A servo motor's rotor core is built from four bonded packs of 25 sheets, each pack 12.5 mm long. We want one sheet for all of them, 2,000,000 a year.

To stop cogging, the packs stand at -7.5, -2.5, 2.5 and 7.5 degrees about the shaft axis. Two straight 2.5 mm pins, opposite each other, run through the whole core and must set those angles. You may place them.

The core is pressed onto a knurled seat, 17.06 mm across. Six arc magnets are glued round each pack; their inner radius is 14.32 mm, and each covers 52 degrees. The sheet should space them evenly. A band round the magnets takes their pull. Their outer radius is 16.8, and nothing may stand beyond it. Peak torque is 4.5 Nm and speed 6,000 rpm, so the core must run true.

Four angles from one sheet is the puzzle, and the pin holes solve it. There are two pairs, 2.5 and 67.5 degrees from a pole's middle. Poles repeat every 60 degrees, so the second pair acts as 7.5. With two of the packs turned over, the same holes also give the two opposite angles.

The holes are 2.6 mm at radius 11. That leaves 1.2 mm of steel to the bore and 2 mm to the magnets.

The magnets' seat is 28.6 mm across. Between each two magnets stands a rib, 1.8 mm wide and 0.7 high, in a gap of 2 mm, so it spaces them with 0.1 mm a side.

The material is M400-50A, 0.5 mm thick, with bonding varnish. A compound die cuts bore, holes and outline at one stroke, so they run true to each other. The 17 mm bore bites on the knurl.

The part in CadQuery (millimetres):

```python
"""Rotor lamination."""

from math import cos, radians, sin
import cadquery as cq

CORE_SEAT = 17
SHEET = 0.5
POLES = 6
SKEW = 5  # from row to row: the four steps span the cogging's period of 20 degrees, and cancel it
CORE_D = 28.6
RIB_W, RIB_H, CORE_HOLE_D, CORE_HOLE_R = 1.8, 0.7, 2.6, 11
NEAR_HOLE, FAR_HOLE = SKEW / 2, 360 / POLES + 1.5 * SKEW
CORE_HOLES = [angle + half for angle in (NEAR_HOLE, FAR_HOLE) for half in (0, 180)]


def polar(r, angle):
    return r * cos(radians(angle)), r * sin(radians(angle))


# A circle with a locating rib between each two magnets; each seat is one arc.
ribs = (
    cq.Workplane("XY")
    .polarArray(CORE_D / 2, 0, 360, POLES)
    .rect(2 * RIB_H, RIB_W)
    .extrude(SHEET)
    .edges("|Z")
    .fillet(0.3)
)

sheet = (
    cq.Workplane("XY")
    .circle(CORE_D / 2)
    .extrude(SHEET)
    .union(ribs)
    .rotate((0, 0, 0), (0, 0, 1), 180 / POLES)
)

result = (
    sheet.faces(">Z")
    .workplane(origin=(0, 0, 0))
    .hole(CORE_SEAT)
    .pushPoints([polar(CORE_HOLE_R, angle) for angle in CORE_HOLES])
    .hole(CORE_HOLE_D)
)
```
